Between the elbow servo of a light robot arm and the forearm below it, a piece must carry the joint's torque, 4.5 N m at its peak, while the elbow swings ±110°. The servo's horn and the idler opposite are 26 mm across and measure 49 mm over both outer faces along the axis; each has four M2.5 threads on a 22 mm circle, and the servo's guarded nose sweeps a radius of 23 mm about the axis at the middle. The forearm's flat end has four M2.5 threads at ±8 mm along the axis and ±6 mm across it, whose screws have heads 2.5 mm high and go in from the servo's side; the forearm should start close to the axis, and five pieces a year are needed.

Holding the joint on both sides keeps side load off the servo's output, so I bend a U from 3 mm aluminium. It is 49.2 mm wide inside, which lets it slip over horn and idler with 0.2 mm of play.

The base lies 26 mm from the axis: 23 mm for the nose and 2.5 mm for the screw heads, with little left over. The legs are 28 mm wide, so they cover the horn, and end in half rounds. If the horn's leg takes all 4.5 N m, the stress at its row of screw holes is about 14 MPa, far below the sheet's yield. The base sets the thickness: the idler turns freely, so all 4.5 N m twist the base between the horn's leg and the forearm's screws. In 2 mm sheet, 3 x 4500 / (28 x 2²) gives about 120 MPa of shear, where 5052-H32 sheet yields at about 110 MPa; in 3 mm sheet, 3 x 4500 / (28 x 3²) gives about 54 MPa. It is bent round an inner radius of 4 mm. The forearm starts 29 mm from the axis, 1 mm farther than 2 mm sheet would put it, so its designer is asked to make it 1 mm shorter, which leaves its far end in place.

Four 2.6 mm holes in each leg fit their screws closely and leave the joint little slack. They are drilled after bending, so that both legs line up. The base has 2.9 mm clearance holes. Legs and base also have an 8 mm centre hole. Paint finishes it.

The part in CadQuery (millimetres):

```python
"""Elbow fork."""

from math import cos, radians, sin
import cadquery as cq

CLEAR = {2: 2.4, 2.5: 2.9, 3: 3.4, 4: 4.5}  # clearance holes of metric screws
HORN_FIT, FORK_PLAY = {2: 2.1, 2.5: 2.6}, 0.2  # close holes clock the fork on its horn; the fork is so much wider than what it spans
depth, horn_t, pcd, horn_screw = 44, 2.5, 22, 2.5
inside, width, reach, t, radius = depth + 2 * horn_t + FORK_PLAY, 28, 26, 3, 4  # so thick because the horn's leg twists the base
LINK_HOLES, CABLE_BORE = [(x, y) for x in (-8, 8) for y in (-6, 6)], 8


def circle(d, count=4, start=45):
    """Points evenly spaced on a circle."""
    return [(d / 2 * cos(a), d / 2 * sin(a)) for a in (radians(start + k * 360 / count) for k in range(count))]


outside = inside / 2 + t
leg_side = cq.Workplane("YZ", origin=(outside, 0, 0))
floor = cq.Workplane("XY", origin=(0, 0, -reach))

gap = (
    floor.box(inside, 2 * width, reach + width, centered=(True, True, False))
    .edges("|Y and <Z")
    .fillet(radius)
)

bent = (
    cq.Workplane("YZ")
    .moveTo(-width / 2, -reach - t)
    .lineTo(width / 2, -reach - t)
    .lineTo(width / 2, 0)
    .threePointArc((0, width / 2), (-width / 2, 0))  # the legs end in half rounds
    .close()
    .extrude(outside, both=True)
    .edges("|Y and <Z")
    .fillet(radius + t)
    .cut(gap)
)

bent = (
    bent.copyWorkplane(leg_side)
    .pushPoints(circle(pcd))
    .hole(HORN_FIT[horn_screw])
    .copyWorkplane(leg_side)
    .pushPoints([(0, 0)])
    .hole(CABLE_BORE)
    .copyWorkplane(floor)
    .pushPoints(LINK_HOLES)
    .hole(CLEAR[2.5])
    .copyWorkplane(floor)
    .pushPoints([(0, 0)])
    .hole(CABLE_BORE)
)

result = bent
```
